Design the hollow shaft that joins motor, gear input and brake in a robot joint. It turns at up to 3,000 rpm. Heights z are from the joint's side-port axis, negative toward the output.

- Two 25×37×7 ball bearings: z = -28 to -21 and 8 to 15.
- Wave generator, bored to suit and pressed on: -58.5 to -46. It pulls along the axis with about 120 N.
- Lip seals, chosen to suit: -63.5 to -59.5 and -33 to -29.
- Rotor, 28 mm bore, bonded: -15 to 7.
- Slipping brake clutch for a 22 mm shaft: 17 to 24.1, closed by a DIN 471 ring. Its two end plates must turn with the shaft, at up to 2.3 N·m.
- Encoder hub, 22 mm bore, above the ring to 35.4.
- A 16 mm cable tube passes through, turning slowly. It runs in an 18 mm outside, 10 mm long bush at the clutch end.

Everything is fitted from the two ends. 6,000 a year.

Seals and press fits share one shaft, so assembly order sets the diameters. From the output end they rise in 1 mm steps: 22 mm for the outer seal, 23 for the wave generator, 24 for the inner seal, 25 for the bearing. No press fit is dragged over a seal's track.

I turn it from 42CrMo4, harden it and grind the seats. The bearing seats are 25.005 mm nominal, a light press that has to hold the generator's pull. The rotor sits on 28 mm against a 30 mm collar, which fixes its height.

The bore is 17.5 mm, which leaves 0.75 mm round the cable tube. At the clutch end it opens to 18 mm for the bush, whose seat is held to H7.

Above z = 17 the shaft is 22 mm with two flats 20.6 mm apart, which drive the clutch's end plates. Over the bush that leaves 1.3 mm of wall, but the clutch's torque enters below it. A 21 mm groove takes the retaining ring.

The part in FreeCAD (millimetres):

```python
"""Large motor shaft."""

import math

import FreeCAD as App
import Part
from FreeCAD import Vector

LEAD_IN = 0.4
BEARING_FIT = 0.005
seat, shield, deck = -22, 3, 17
gear_ring, spline = 24, 10
winding = 4.5
shaft_bore, rotor_seat, clutch_seat, seal_w = 17.5, 28, 22, 4
sleeve = (16, 18, 10)
disc_spring = (0.5, 1.35, 0.8)  # thickness, free and fitted height: 255 N, so that the dry clutch slips at 180 to 230 N m at the joint's output, 101 times the torque on this shaft
clutch_flats, clutch_plate = 20.6, 1.5
BEARING = (25, 37, 7, 28.8)  # bore, outside, width, inner ring
CIRCLIP = (1.2, 21)  # DIN 471: thickness, groove
SPIGOT = 1.5
PRELOAD_GAP = 0.7
LINING = 0.8
SHIM = 0.2
SHAFT_STEP, SHAFT_CONE = 1, 0.6  # between the diameters of the motor shaft, so that no press fit passes over a seal's track
STAR_T = 1.5
STAR_FOOT = 2.3
BOARD = 1.6
BOARD_POST = 10

journal, _, bearing_w, _ = BEARING
motor_track, cam_seat, output_track = (journal - k * SHAFT_STEP for k in (1, 2, 3))
gear_foot = seat - shield - gear_ring
spline_face = gear_foot - spline
stack_foot = seat + SPIGOT + 1 + winding
front_bearing = seat + 1 - bearing_w
rear_bearing = deck - 2 - bearing_w
flange_seal = spline_face - 0.5 - seal_w
star_foot = deck + STAR_FOOT
clutch = star_foot - LINING - clutch_plate
clutch_top = star_foot + STAR_T + LINING + clutch_plate
circlip = clutch_top + disc_spring[2] + SHIM
board_top = deck + BOARD_POST + BOARD
disc = board_top + 5
shaft_top = disc + 1
sleeve_foot = shaft_top - sleeve[2]


def broken(corners):
    """An outline whose corners (u, v, chamfer) are broken."""
    points = []
    for before, (u, v, *edge), after in zip(corners[-1:] + corners, corners, corners[1:] + corners[:1]):
        for other in (before, after) if edge else ():
            share = edge[0] / math.dist((u, v), other[:2])
            points.append((u + (other[0] - u) * share, v + (other[1] - v) * share))
        points += [] if edge else [(u, v)]
    return points


def half_section(profile):
    """The face of a turned outline (radius, z, chamfer)."""
    points = [Vector(0, r, z) for r, z in broken(profile)]
    return Part.Face(Part.makePolygon(points + points[:1]))


# What is ground outside, for output seal, wave generator, motor seal and the two bearings
nose, cam, track, ground = output_track / 2, cam_seat / 2, motor_track / 2, (journal + BEARING_FIT) / 2
foot, cam_start, cam_stop = flange_seal + 0.4, spline_face + 0.1, gear_foot + 3
seat_start, front = front_bearing - PRELOAD_GAP, front_bearing + bearing_w

# Root diameter and both flanks of the groove for the clip that stands on the disc spring's shim
thick, root = CIRCLIP
groove_foot, groove_top = circlip - 0.1, circlip + thick

profile = [
    (shaft_bore / 2, foot), (nose, foot, LEAD_IN),
    (nose, cam_start), (cam, cam_start + SHAFT_CONE),
    (cam, cam_stop), (track, cam_stop, 0.25),
    (track, seat_start), (ground, seat_start + SHAFT_CONE), (ground, front),
    (rotor_seat / 2, front), (rotor_seat / 2, stack_foot - 2),
    (rotor_seat / 2 + 1, stack_foot - 2), (rotor_seat / 2 + 1, stack_foot),
    (rotor_seat / 2, stack_foot), (rotor_seat / 2, rear_bearing, LEAD_IN),
    (ground, rear_bearing), (ground, clutch, 0.3), (clutch_seat / 2, clutch),
    (clutch_seat / 2, groove_foot), (root / 2, groove_foot),
    (root / 2, groove_top), (clutch_seat / 2, groove_top),
    (clutch_seat / 2, shaft_top, LEAD_IN), (sleeve[1] / 2, shaft_top, 0.3),
    (sleeve[1] / 2, sleeve_foot), (shaft_bore / 2, sleeve_foot),
]
shaft = half_section(profile).revolve(Vector(0, 0, 0), Vector(0, 0, 1), 360)

# two flats drive the clutch plates
height = shaft_top - clutch
around = Part.makeCylinder(journal, height, Vector(0, 0, clutch))
between = Part.makeBox(journal, clutch_flats, height, Vector(-journal / 2, -clutch_flats / 2, clutch))
shaft = shaft.cut(around.cut(between)).removeSplitter()

result = shaft
Part.show(result)
```
